- Cable hose, 28 mm thick, runs along the outside of a welding robot's arm and needs cover from spatter and from knocks by workpieces.
- Two clamps hold the hose, 210 mm apart. Each is 24 mm long, 62 mm wide and 38 mm high above its seat.
- Datum: midway between the clamps, on their flat tops. Screw holes for M5 lie at ±105 mm along the hose and ±23 mm across it.
- The same screws, M5x50, hold the clamps; the threads in the arm are 12 mm deep.
- The arm's surface lies up to 1 mm above the clamp seats and must not be touched.
- The hose leaves both ends in loose loops.
- The arm swings at up to 156°/s. 400 a year.

The clamps already offer two flat tops and four screws, so the guard is a channel laid over them. It needs no bracket and no further holes in the arm. With 1.5 mm of sheet under their heads, the M5x50 screws still reach 10.5 mm into the thread.

The channel is 84 mm wide outside, which leaves 9.5 mm on each side of a clamp. Its sides reach 36.5 mm down from the clamp tops and end 1.5 mm above the seats, so they hide the hose without touching the arm. At 260 mm long it runs 13 mm past each clamp, and the hose is free to bend into its loops beyond that.

Steel stands hot spatter better than plastic or thin aluminium would. The two bends stiffen the 1.5 mm sheet over the span between the clamps. Laser cutting and two bends need no special tool; black paint keeps off rust.

The part in build123d (millimetres):

```python
"""Hose guard."""

from build123d import *

CLAMP_STATIONS, GUARD, GUARD_THICK = (175, 385), (260, 84, 38), 1.52
CLAMP = (24, 62, 38, 46)
CLEARANCE = {3: 3.4, 4: 4.5, 5: 5.5, 6: 6.6, 8: 9, 10: 11, 16: 18}
GUARD_BEND = 4
GUARD_HOLES = [(x - sum(CLAMP_STATIONS) / 2, way * CLAMP[3] / 2) for x in CLAMP_STATIONS for way in (1, -1)]

long, wide, high = GUARD
with BuildPart() as guard:
    with BuildSketch(Plane.YZ) as channel:
        with Locations((0, GUARD_THICK - high)):
            RectangleRounded(wide, 2 * high, GUARD_BEND + GUARD_THICK)
            RectangleRounded(wide - 2 * GUARD_THICK, 2 * (high - GUARD_THICK), GUARD_BEND, mode=Mode.SUBTRACT)
            Rectangle(2 * wide, 2 * high, align=(Align.CENTER, Align.MAX), mode=Mode.SUBTRACT)
    extrude(amount=long / 2, both=True)
    with Locations(*GUARD_HOLES):
        Cylinder(CLEARANCE[5] / 2, 4 * GUARD_THICK, mode=Mode.SUBTRACT)

result = guard.part
```
